This feeler tells a warp tying machine whether yarn still lies at the edge of the upper sheet. It turns on a fixed sleeve, 7.96 mm across and 1.35 mm long. All places are from that axis.

- Upper sheet: 54.5 mm up, edge 2.5 mm back. The finger yields to 0.03 N.
- Pawl: with the finger pressed to that edge, a tail end 91.6 mm back and 8.2 mm up must have dropped 2.4 mm, to meet the pawl's beak.
- Stop pin: 2 mm, 16 back, 10.5 up, allowing 3 degrees.
- Balance spring: 0.055 N upward, 45 back, 12 up.
- Damper: a 6 mm screw tip presses sideways, 18.5 back, 32 up.
- Release lever: pushes from the front, 25 to 27 up, 1 mm ahead.
- Keep clear: lower sheet, 30.5 up, edge 2.5 back; picked threads, up to 12 back between 38 and 45 up.

Linty shed, 300 a year.

A feeler that yields to 0.03 N has to be light, yet its tail takes the pawl's beak. I cut it flat from 1.2 mm spring steel and ream the 8 mm pivot hole. The sleeve leaves it 0.15 mm of side play.

The finger starts 1.6 mm ahead of the sheet's edge. Pressed back to it, the tail drops 1.6 / 54.5 x 91.6 = 2.7 mm, enough to stand before the beak. The blow then runs along the tail almost into the pivot, so the yarn feels little of it.

The tail is 3 mm high, and 4.2 mm at its end for a surer catch. A window above the pivot takes out about 1.7 g.

The neck's front stands 13.5 mm back, behind the picked threads. It is 8.5 mm wide, so the damper's 6 mm tip lands fully on it. A 3.1 mm hole round the stop pin gives 1.1 mm of play at 19.1 mm radius, or 3.3 degrees.

CAD program (FreeCAD, mm):

```python
"""Upper advance feeler."""

import FreeCAD as App
import Part
from FreeCAD import Vector
from math import hypot, sin, tan

MID_Z, SHEET_GAP = 82, 24  # the two warp sheets lie above and below the middle plane
EDGE_Y = -19.5  # the edge of both sheets: only needles, lease tubes and advance feelers reach it in their planes
HOOK_HOLE = 1.5
JAW_AT = (-22, 39.5)
ADVANCE_FEELER_T = 1.2
FINGER_LEAD, FEELER_SWING = (1.6, 0.9), 3  # their fingers fall back by this to the sheets' edge before the tails trip the pawls; degrees between the stops
FEELER_KNEE = (-23, 67)
FEELER_STOP = (-6, 50)
BALANCE_Y, BALANCE_WEB = (23, 18), 0.9  # the springs' holes, and the metal that their hooks lie round
FEELER_END, FEELER_TAIL_H = (69.6, 47.7), (3, 4.2)  # the lower corner of a tail's end; its height, and the end's


def rel(point, origin):
    return (point[0] - origin[0], point[1] - origin[1], *point[2:])


def plate(*corners):
    """A plate across X, its outline through corners (y, z) or (y, z, radius)."""
    x = -ADVANCE_FEELER_T / 2
    turns = []
    for before, here, after in zip(corners[-1:] + corners[:-1], corners, corners[1:] + corners[:1]):
        p = Vector(x, *here[:2])
        if len(here) < 3:
            turns.append([p])
            continue
        a = (Vector(x, *before[:2]) - p).normalize()
        b = (Vector(x, *after[:2]) - p).normalize()
        half = a.getAngle(b) / 2
        leg = here[2] / tan(half)
        middle = (a + b).normalize() * (here[2] * (1 / sin(half) - 1))
        turns.append([p + a * leg, p + middle, p + b * leg])
    edges = []
    for turn, following in zip(turns, turns[1:] + turns[:1]):
        if len(turn) == 3:
            edges.append(Part.Arc(*turn).toShape())
        if (turn[-1] - following[0]).Length > 1e-6:
            edges.append(Part.LineSegment(turn[-1], following[0]).toShape())
    return Part.Face(Part.Wire(edges)).extrude(Vector(ADVANCE_FEELER_T, 0, 0))


def disc(d, place=(0, 0)):
    return Part.makeCylinder(d / 2, ADVANCE_FEELER_T, Vector(-ADVANCE_FEELER_T / 2, *place), Vector(1, 0, 0))


BALANCE_Z = FEELER_END[1] + FEELER_TAIL_H[1] - BALANCE_WEB / 2  # the middle of the lower hooks


def make_feeler(spring_y, window, *finger):
    """The finger meets the edge of its warp sheet and gives way to 0.03 N. The tail then stands before the pawl's beak, and the pawl trips itself
    out of its ratchet as it comes forward; the blow runs along the tail almost into the pivot, and the yarn feels little of it."""
    (y, z), (high, end) = FEELER_END, FEELER_TAIL_H
    tail = [(0, z + end + 0.5, 3), (spring_y - 2, z + end), (spring_y + 2, z + end, 2), (spring_y + 6, z + high, 2), (y - 6, z + high, 2), (y - 2, z + end, 1), (y, z + end, 0.5),
            (y, z), (0, z, 10), (-19, 33)]
    corners = [(FEELER_KNEE[0], 46), (*FEELER_KNEE, 0.5), *finger, *tail]
    hub_d = 16
    feeler = plate(*[rel(c, JAW_AT) for c in corners]).fuse(disc(hub_d)).removeSplitter()

    # the inside corners where the arms leave the hub
    inside = [e for e in feeler.Edges
              if e.BoundBox.XLength > ADVANCE_FEELER_T / 2
              and abs(hypot(e.CenterOfMass.y, e.CenterOfMass.z) - hub_d / 2) < 1e-3]
    feeler = feeler.makeFillet(1, inside)

    stop = App.Rotation(Vector(1, 0, 0), FEELER_SWING / 2).multVec(Vector(0, *rel(FEELER_STOP, JAW_AT)))
    return feeler.cut([
        disc(8),
        disc(3.1, (stop.y, stop.z)),
        disc(HOOK_HOLE, rel((spring_y, BALANCE_Z - (BALANCE_WEB + HOOK_HOLE) / 2), JAW_AT)),
        plate(*[rel((*c, 2), JAW_AT) for c in window]),
    ])


def make_upper_advance_feeler():
    """Its throat lets the lower sheet and the picked threads by."""
    front, sheet = EDGE_Y - FINGER_LEAD[0], MID_Z + SHEET_GAP / 2
    window = [(-19, 51), (-4, 55), (-3, 66), (-19, 64)]
    return make_feeler(BALANCE_Y[0], window, (-18, FEELER_KNEE[1], 3), (-8.5, 75, 4), (-8.5, 87, 3), (front, sheet - 3, 1), (front, sheet + 2.5, 1), (0, sheet - 1, 8))


result = make_upper_advance_feeler()
Part.show(result)
```
